- Joins a pipette's steel nose stem to its frame and houses the blow-out pump, airtight.
- Heights are from the handle's foot. The stem, 3.9 mm across with two shallow grooves, ends at −11 mm. It pushes up with 50 N, and pulls down with 15 N.
- The frame has an M12 × 0.75 thread from +6 to +14.5 mm. The underside of the handle's ledge, 12.6 to 16.8 mm across at +4.8 mm, must take the 50 N.
- A 1.8 mm tube slides down to −10.7 mm. An O-ring 1.8 × 1 mm seals it just below −5 mm.
- Above −5 mm stand an 8.4 mm disc, a spring and a 6.8 mm cup. An 8.8 mm ring closes it at +14 mm.
- A sleeve surrounds it: bore 6.5 mm at −23 mm, 8 mm at −12 mm, 13 mm from −8 mm up to its top at +3.4 mm.
- It unscrews for autoclaving, 20 minutes at 121 °C, and meets sample vapour.
- 50,000 a year.

Sample vapour and 121 °C decide for PVDF. The cone is injection moulded directly on the stem, so the joint needs no glue. It grips 12 mm of the stem and fills both grooves, which take the 15 N pull.

The 50 N goes from the stem's top face into the cone: 50 N / 8.5 mm² = 5.9 MPa. A collar 15.6 mm across and 1.2 mm thick passes it to the handle's ledge, so the thread does not carry it.

- **Seal groove:** 3.42 mm across. On the 1.8 mm tube this leaves 0.81 mm for the 1 mm cord, a squeeze of 19%. The groove is open at the top, so the ring drops in and the core draws out.
- **Chamber:** 8.6 mm across at its floor and 9 mm at its mouth, for the disc, spring and cup.
- **Tube's bore:** 2.1 mm at its narrowest, which leaves 0.15 mm all round the tube.
- **Hexagon:** 11 mm across flats, below the handle's foot, where a spanner reaches it once the sleeve is off.

The part in FreeCAD (millimetres):

```python
"""Tip cone."""

import FreeCAD as App
import Part
from FreeCAD import Vector
import math

FOOT = 135
COLLAR_Z, COLLAR_R = (3.6, 4.8), 7.8  # the tip cone's collar, on which the handle's ledge bears
CONE_THREAD = 12
CHAMBER_Z, CHAMBER_R, CONE_TOP, CORD, GROOVE_L = -5, 4.3, 14, 1, 1.5
TUBE_SQUEEZE = 0.19
TUBE_D = 1.8
GROOVE_R = TUBE_D / 2 + CORD * (1 - TUBE_SQUEEZE)
CONE_STEM_D = 3.9
CONE_STEM_TOP = -11
CONE_FOOT = -23
SPANNER_AF = 11
SPANNER_Z = -0.5
TIP_L = 33
NOSE_D = 3.1
NOSE_TAPER = 0.07
TIP_SEAT = 5
NOSE_Z = TIP_L - TIP_SEAT - FOOT


def turn(*points):
    """Revolves an outline of (radius, height) about an upright axis."""
    corners = [Vector(r, 0, z) for r, z in points]
    face = Part.Face(Part.makePolygon(corners + corners[:1]))
    return face.revolve(Vector(0, 0, 0), Vector(0, 0, 1), 360)


def polar(r, angle):
    return r * math.cos(math.radians(angle)), r * math.sin(math.radians(angle))


def hexagon(flats, z):
    corners = [Vector(*polar(flats / math.sqrt(3), 60 * k), z) for k in range(6)]
    return Part.makePolygon(corners + corners[:1])


CONE_STEM = ((0, NOSE_Z), (NOSE_D / 2, NOSE_Z), (CONE_STEM_D / 2, NOSE_Z + (CONE_STEM_D - NOSE_D) / NOSE_TAPER),
             *[(CONE_STEM_D / 2 - cut, CONE_STEM_TOP - groove + z) for groove in (8, 4)  # anchors for the tip cone
               for cut, z in ((0, -0.8), (0.25, -0.5), (0.25, 0.5), (0, 0.8))],
             (CONE_STEM_D / 2, CONE_STEM_TOP), (0, CONE_STEM_TOP))

low, high = COLLAR_Z
cone = turn((1, CONE_FOOT), (3.05, CONE_FOOT), (3.15, -15), (3.8, -12), (4.3, -11), (6.25, -7.4), (6.4, low),
            (COLLAR_R, low), (COLLAR_R, high),  # collar that takes the hand's push from the handle
            (CONE_THREAD / 2, high), (CONE_THREAD / 2, CONE_TOP), (CHAMBER_R + 0.2, CONE_TOP), (CHAMBER_R, CHAMBER_Z),
            (GROOVE_R + 0.2, CHAMBER_Z), (GROOVE_R, CHAMBER_Z - 0.35), (GROOVE_R, CHAMBER_Z - GROOVE_L),
            (TUBE_D / 2 + 0.2, CHAMBER_Z - GROOVE_L), (TUBE_D / 2 + 0.15, CONE_STEM_TOP))
cone = cone.cut(turn(*CONE_STEM))

# hexagon for a spanner, below the handle's foot
height = SPANNER_Z + 10
taper = height * math.tan(math.radians(0.5))
spanner = Part.makeLoft([hexagon(SPANNER_AF, SPANNER_Z), hexagon(SPANNER_AF - 2 * taper, -10)], True, True)
cone = cone.cut(Part.makeCylinder(8, height, Vector(0, 0, -10)).cut(spanner))

result = cone
Part.show(result)
```
